This is the electronics deck of an indoor robot's base; with x to the right and y forward from the robot's vertical axis, in mm, it rests on four M6 supports at (±111, ±80), and four more stand on it there. It carries M3 fixings for a power board at x = 0 and ±75, y = 72 and 172, a controller board at (±41, −98 and −158), a computer at (68 and 144, ±55) and a motor drive at (−80 and −136, ±60), while a 32 mm motor at (0, −60), leads and cooling air pass through it. On a side slope a 17 mm rubber buffer presses up at (141, −20) or (−141, −20) with up to 170 N; the tyres begin at x = ±165 and the outer shell 225 from the axis, and 150 are made a year.

Everything here is a hole pattern in one plane, so the deck is laser-cut from 3 mm aluminium 6061-T6 and tapped. The M3 fixings screw straight into it with six turns of thread, which saves loose nuts under the boards.

The outline is a 195 mm radius trimmed to 300 mm wide. It reaches past the outermost board fixings and stays 15 mm from the tyres. A 96 x 144 mm window passes the motor and the cables, four 38 mm holes pass leads and air, and three more windows save weight.

The buffer sets the thickness. Its 170 N acts between supports 160 mm apart and bends the plate with 170 × 60 × 100 / 160 = 6.4 N m. Even if only the 34 mm strip outside the side window carried it, the stress would be 6,400 / 51 = 125 MPa, under half the yield strength of 6061-T6, about 275 MPa. Softer sheet would not keep that margin.

The part in CadQuery (millimetres):

```python
"""Middle plate."""

import cadquery as cq

CLEARANCE = {3: 3.4, 4: 4.5, 5: 5.5, 6: 6.6, 8: 9}  # ISO 273 medium
CHASSIS_Z = 36
CHASSIS_T = 3
CHASSIS_TOP = CHASSIS_Z + CHASSIS_T
PILLAR_L = 75
PILLAR_AT = (111, 80)
MIDDLE_Z, MIDDLE_T, MIDDLE_R, MIDDLE_X = CHASSIS_TOP + PILLAR_L, 3, 195, 150
MIDDLE_TOP = MIDDLE_Z + MIDDLE_T
COMPUTER_X, COMPUTER_HOLES, DRIVE_X, DRIVE_HOLES = 106, (55, 38), -108, (28, 60)
POWER_BOARD, AXIS_BOARD, BOARD_MARGIN = (160, 110), (92, 70), 5
POWER_Y, TURRET_BOARD_Y = 122, -128


def pair(x, y):
    return [(x, y), (-x, y)]


def four(x, y, about=(0, 0)):
    return [(about[0] + i * x, about[1] + j * y) for j in (1, -1) for i in (1, -1)]


def board_holes(size, at_y):
    """A post in each corner, and two more under the middle of a long board."""
    x, y = size[0] / 2 - BOARD_MARGIN, size[1] / 2 - BOARD_MARGIN
    return four(x, y, (0, at_y)) + [(0, at_y + y), (0, at_y - y)] * (size == POWER_BOARD)


def windows(points, width, height, radius):
    """Cutters for windows with rounded corners."""
    return (
        cq.Workplane("XY", origin=(0, 0, MIDDLE_Z))
        .pushPoints(points)
        .rect(width, height)
        .extrude(MIDDLE_T)
        .edges("|Z")
        .fillet(radius)
    )


BASE_BOARD_POSTS = board_holes(POWER_BOARD, POWER_Y) + board_holes(AXIS_BOARD, TURRET_BOARD_Y)
UNIT_SCREWS = four(*COMPUTER_HOLES[::-1], (COMPUTER_X, 0)) + four(*DRIVE_HOLES, (DRIVE_X, 0))

plan = cq.Workplane("XY", origin=(0, 0, MIDDLE_Z))
plate = (
    plan.circle(MIDDLE_R)
    .extrude(MIDDLE_T)
    .intersect(plan.rect(2 * MIDDLE_X, 3 * MIDDLE_R).extrude(MIDDLE_T))
    .edges("|Z")
    .fillet(20)
    .cut(windows([(0, -12)], 96, 144, 20))  # for the turret motor and the cables
    .cut(windows([(0, TURRET_BOARD_Y - 10), *pair(88, 0)], 56, 84, 12))  # lightening windows
)

result = (
    plate.faces(">Z")
    .workplane(origin=(0, 0, MIDDLE_TOP))
    .rarray(226, 228, 2, 2)  # for leads and air
    .hole(2 * 19)
    .pushPoints(four(*PILLAR_AT))
    .hole(CLEARANCE[6])
    .pushPoints(BASE_BOARD_POSTS + UNIT_SCREWS)  # tapped M3
    .hole(3)
)
```
